In a deposition reactor each wafer rides on its own small turntable, which floats on gas and spins.

- Wafer: 150 mm by 0.675 mm, with a flat; its top should lie level with the surroundings
- Recess: 160 mm in diameter, 8 mm deep to the surrounding surface
- Pivot: 1.2 mm thick, 3.5 mm high, in the middle of the recess floor; a robot sets the turntable down up to 1 mm off centre
- Gas from grooves in the floor lifts it about 0.25 mm and drives it by drag on its underside
- Three rods lift it at 73 mm radius
- It leaves through a slit 164 by 14 mm
- Up to 1,200 °C, hydrogen, ammonia and chlorine; even heat under the wafer
- 320 a year

Even heat at 1,200 °C calls for graphite, which conducts well and keeps its shape. A silicon carbide coat of 0.08 mm shields it from ammonia and chlorine. The body is turned.

It is 158 mm across and 7.8 mm thick, which leaves 1 mm all round in the recess and 3 mm each side in the slit. The pocket is 151 mm by 0.7 mm, so the wafer lies 0.025 mm below the rim and has room to grow. A body of 8 mm, as deep as the recess, would be level with the surroundings only at rest: afloat on 0.25 mm of gas, the wafer's top would stand 0.225 mm above them. At 7.8 mm it stands 0.025 mm above them.

The underside is flat, for the gas film and the lifting rods. At its centre is a 1.5 mm hole, 4 mm deep, with a 90° mouth 4.5 mm wide. The mouth catches the pivot even when the piece lands 1 mm off. The hole stops 2.65 mm below the pocket, so no gas reaches the wafer's back. The two outer edges have 0.8 mm chamfers, so that they do not chip in handling.

The part in build123d (millimetres):

```python
"""Satellite: the turntable, about its own axis. Heights count from under the reactor: the recess floor, on which it rests, lies at POCKET_Z."""

from build123d import *

POCKET_Z = 200
SATELLITE_TOP = 207.8  # at rest; the gas lifts it by 0.25, and the surroundings lie at 208
SATELLITE_D = 158
WAFER_POCKET_D = 151
WAFER_POCKET_DEPTH = 0.7
PIVOT_OUT = 3.5
PIVOT_HOLE_D, PIVOT_LEAD = 1.5, 1.5  # the pivot finds its hole wherever the satellite lies in its recess
LOW = (Align.CENTER, Align.CENTER, Align.MIN)
CUT = Mode.SUBTRACT
UP = (0, 0, 1)


def seat(point, way):
    return Plane(origin=point, z_dir=way).location


def disc(d, zs, mode=Mode.ADD, at=((0, 0),), bore=0):
    with BuildSketch(Plane.XY.offset(zs[0])) as plan:
        with Locations(*at):
            Circle(d / 2)
            if bore:
                Circle(bore / 2, mode=CUT)
    extrude(plan.sketch, amount=zs[1] - zs[0], mode=mode)


def drill(d, start, way, depth):
    """A blind hole that ends in the drill's point."""
    with Locations(seat(start, way)):
        Cylinder(d / 2, depth, align=LOW, mode=CUT)
        with Locations((0, 0, depth)):
            Cone(d / 2, 0, 0.3 * d, align=LOW, mode=CUT)


def outline(points, r=0):
    """A polygon whose corners are rounded by r, or by the third number of their point."""
    corners = [tuple(point[:2]) for point in points]
    radii = [point[2] if len(point) > 2 else r for point in points]
    area = sum(a[0] * b[1] - a[1] * b[0] for a, b in zip(corners, [*corners[1:], corners[0]]))
    with BuildSketch() as shape:
        Polygon(*(corners if area > 0 else corners[::-1]), align=None)
        for radius in set(radii) - {0}:
            fillet([shape.vertices().sort_by_distance(corner)[0] for corner, each in zip(corners, radii) if each == radius], radius)
    return shape.sketch


def turned(points, mode=Mode.ADD):
    revolve(Plane.XZ * outline(points), Axis.Z, mode=mode)


mouth = PIVOT_HOLE_D / 2 + PIVOT_LEAD
with BuildPart() as satellite:
    disc(SATELLITE_D, (POCKET_Z, SATELLITE_TOP))
    chamfer(satellite.edges().filter_by(GeomType.CIRCLE), 0.8)
    disc(WAFER_POCKET_D, (SATELLITE_TOP - WAFER_POCKET_DEPTH, SATELLITE_TOP), CUT)  # wafer pocket 151
    drill(PIVOT_HOLE_D, (0, 0, POCKET_Z), UP, PIVOT_OUT + 0.5)
    turned([(0, POCKET_Z), (mouth, POCKET_Z), (0, POCKET_Z + mouth)], CUT)

result = satellite.part
```
